When a pool robot is lifted out, the water inside must run out through openings in its side walls. In the pool those openings must stay shut, or the pump draws unfiltered water. This part is the valve.
- Openings: nine in a row, each 12 mm wide and 28 mm high, with 2 mm bars between. The row is 124 mm long and starts 7.5 mm below a line of three holes for 2.9 mm screws, at -42, 0 and 42 mm.
- The flat seat reaches 3 mm past the openings all round.
- Pump suction from inside: about 3 kPa, up to 10 kPa with clogged filters.
- It must open outward under some 100 mm of water.
- A moving track passes 5 mm outside the seat, and its lower run 40 mm below the screw line.
- Chlorinated water. 40,000 a year.

A hinged door would need a pin and a spring. A strip of 1.5 mm silicone sheet is hinge and seal in one and withstands chlorine, so I die-cut it.

It is 130 mm long and ends 38.5 mm below the screws, so it covers the seat's 3 mm margin on every side. Swung out, it still passes 1.5 mm above the track's lower run. The bars support it every 14 mm, so suction presses it onto the seat instead of pulling it through.

100 mm of water is 1 kPa. On the 30 cm² of openings that is 3 N, enough to bend the free lower edge outward. The three 3.3 mm holes lie 5 mm from the top edge, and the corners are rounded to 4 mm.

The part in FreeCAD (millimetres):

```python
"""Drain flap. It hangs from its three screws, at y = 0. The pump sucks it shut, and the water inside pushes it open when the robot is lifted."""

import FreeCAD as App
import Part
from FreeCAD import Vector

SMALL_CLEAR = 3.3
DRAIN_Z = 42.5
DRAIN_H = 28
DRAIN_PANES = 9
DRAIN_PANE = 12
DRAIN_BAR = 2
DRAIN_LAP, DRAIN_SCREW_Y, DRAIN_SCREW_Z, FLAP_T = 3, 42, 64, 1.5
FLAP_R = 4
DRAIN_HALF = (DRAIN_PANES * (DRAIN_PANE + DRAIN_BAR) - DRAIN_BAR) / 2 + DRAIN_LAP
DRAIN_SCREWS = [(y, DRAIN_SCREW_Z) for y in (-DRAIN_SCREW_Y, 0, DRAIN_SCREW_Y)]

low = DRAIN_Z - DRAIN_H / 2 - DRAIN_LAP - DRAIN_SCREW_Z
flap = Part.makeBox(2 * DRAIN_HALF, 5 - low, FLAP_T, Vector(-DRAIN_HALF, low, 0))
corners = [e for e in flap.Edges if abs(e.CenterOfMass.z - FLAP_T / 2) < 1e-6]
flap = flap.makeFillet(FLAP_R, corners)
holes = [Part.makeCylinder(SMALL_CLEAR / 2, FLAP_T + 2, Vector(y, 0, -1)) for y, _ in DRAIN_SCREWS]
flap = flap.cut(holes)

result = flap
Part.show(result)
```
